- 40 a year, for the upper-arm telescope of a wearable measuring suit.
- The part guides the inner tube where it leaves the outer one.
- Inner tube: aluminium, ground to 15.9 mm; it slides by 80 mm and must move freely by hand.
- Outer tube: its mouth is bored to 19 mm for a depth of 12 mm, down to a shoulder of 18 mm bore. Next to the shoulder the seat has a groove 2.15 mm wide and 0.2 mm deep.
- Side load: up to 151 N, from 8 N m shared with a second support 53 mm away.
- That support is fixed on the inner tube's inner end and is 17.9 mm across, so it can't pass this part. The outer tube's other end, of 18 mm bore, is still open when the telescope is put together.
- Play on the inner tube: about 0.1 mm, since it shows as error in the measured arm.
- It must stay put when the tube is pulled out. Dry, no lubricant.

Dry sliding on aluminium points to acetal. The pressure is low: 151/(15.9 × 12) = 0.8 MPa over the full 12 mm of the seat. At this number it is turned from rod.

The outside is 19.04 mm, a light press in the 19 mm seat. I expect the bore to close by the same 0.04 mm, so it is turned to 16.04 and ends at 16.0, which leaves the 0.1 mm of play.

A light press alone could creep out as the tube drags on it. So the end that goes in first has a bead 2 mm long and 0.1 mm high, which springs into the groove. On its way in, the bead is squeezed from 19.24 to 19 mm, or 1.3%, which acetal takes. A 0.3 mm chamfer on the bead helps it in.

The bush must be pressed in empty. With the inner tube in it, the bead's wall of (19.24 - 16.04)/2 = 1.6 mm would have only (19 - 15.9)/2 = 1.55 mm of room, and would jam. So the bush goes in first, and the inner tube then comes through it from the outer tube's other end.

The model, in CadQuery:

```python
"""Upper bush. The bush in the telescope's mouth; the bead at z = 0 goes in first, and springs into its groove."""

import cadquery as cq

LEAD_IN = 0.3
TUBE_D = 16
OUTER_SEAT = 19
INNER_D = TUBE_D - 0.1
SLIDE_PLAY = 0.1
BUSH_LONG = 12
BUSH_PRESS = 0.04
BUSH_BEAD = (2, 0.1)

UPPER_BUSH = (INNER_D + SLIDE_PLAY + BUSH_PRESS, OUTER_SEAT + BUSH_PRESS)

bore, outside = UPPER_BUSH
r, (long, high) = outside / 2, BUSH_BEAD
bush = (
    cq.Workplane("XZ")
    .polyline([
        (bore / 2, 0),
        (r + high - LEAD_IN, 0),
        (r + high, LEAD_IN),
        (r + high, long),
        (r, long),
        (r, BUSH_LONG - LEAD_IN),
        (r - LEAD_IN, BUSH_LONG),
        (bore / 2, BUSH_LONG),
    ])
    .close()
    .revolve(360, (0, 0), (0, 1))
)

result = bush
```
